- Closes the upper end of a motor starter's housing, where three live copper tabs come out, and steadies them.
- Datum: the housing's middle line and its rear face. The side walls' inner faces are 147.6 mm apart and reach 140 mm forward. They are earthed.
- The tabs are 20 x 3 mm, at 0 and ±45 mm, with their rear faces at 80 mm. They stick out 30 mm past the heat sink, so the part goes on over their ends.
- The heat sink's base lies from 40 to 50 mm; its end has M4 threads at ±60 mm, 45 mm forward. The fins behind the base carry cooling air, which must leave freely.
- 380 V between tabs. In a fault they push each other sideways with about 1.3 N per mm.
- Up to 85 °C at the sink.
- Yearly number: 600.

The plate touches three phases and an earthed, warm heat sink, so it must insulate and stay stiff at 85 °C. I choose GPO-3 glass-polyester, 5 mm thick.

It is 146 mm wide, 0.8 mm free of each wall, and runs from 39 to 140 mm forward. That covers the sink's base and leaves the fins open.

Each tab has a closed slot, 4 mm high and 24 mm long with round ends. The tab has 0.5 mm of play in front and behind, enough to slide the plate on. Sideways it has 1.3 mm before its corners meet the round ends, little enough to catch a tab that is twisted by its bolt or pushed in a fault. Slots open to one edge would leave weak tongues between the phases. As made, 21 mm of laminate separates the slots.

Two M4 screws hold it to the sink, more than 30 mm from the tabs. The flat outline with its slots is routed from sheet.

CAD program (CadQuery, mm):

```python
"""Line end plate."""

import cadquery as cq

POLE = 45
PHASES = (-1, 0, 1)
BAR_T = 3
BAR_W = 20
CHASSIS_W = 150
CHASSIS_H = 140
CHASSIS_T = 1.2
CHASSIS_INSIDE = CHASSIS_W - 2 * CHASSIS_T
SINK_PLAY = 0.6
END_PLATE_T, END_PLATE_SCREWS, TAB_PLAY = 5, 120, 1
SINK_W = CHASSIS_INSIDE - SINK_PLAY
SINK_TOP = 50
SINK_BASE = 10
SINK_SCREW_H = SINK_TOP - SINK_BASE / 2
MODULE_H = 30
TAB_H = SINK_TOP + MODULE_H  # underside of the tabs
CLEAR = {2.5: 2.9, 3: 3.4, 4: 4.5, 5: 5.5, 6: 6.6, 8: 9}


def grid(x, y, pitch_x, pitch_y, across=2, up=2):
    """The points of a hole pattern about (x, y)."""
    return [(x + (i - (across - 1) / 2) * pitch_x, y + (j - (up - 1) / 2) * pitch_y) for i in range(across) for j in range(up)]


def pair(x, y, pitch):
    return grid(x, y, pitch, 0, up=1)


tab_heights = [TAB_H]

low = SINK_TOP - SINK_BASE - 1
plate = (
    cq.Workplane("XY")
    .moveTo(0, (low + CHASSIS_H) / 2)
    .rect(SINK_W - TAB_PLAY, CHASSIS_H - low)
    .pushPoints([(k * POLE, h + BAR_T / 2) for k in PHASES for h in tab_heights])
    .slot2D(BAR_W + BAR_T + TAB_PLAY, BAR_T + TAB_PLAY)
    .pushPoints(pair(0, SINK_SCREW_H, END_PLATE_SCREWS))
    .circle(CLEAR[4] / 2)
    .extrude(END_PLATE_T)
)

result = plate
```
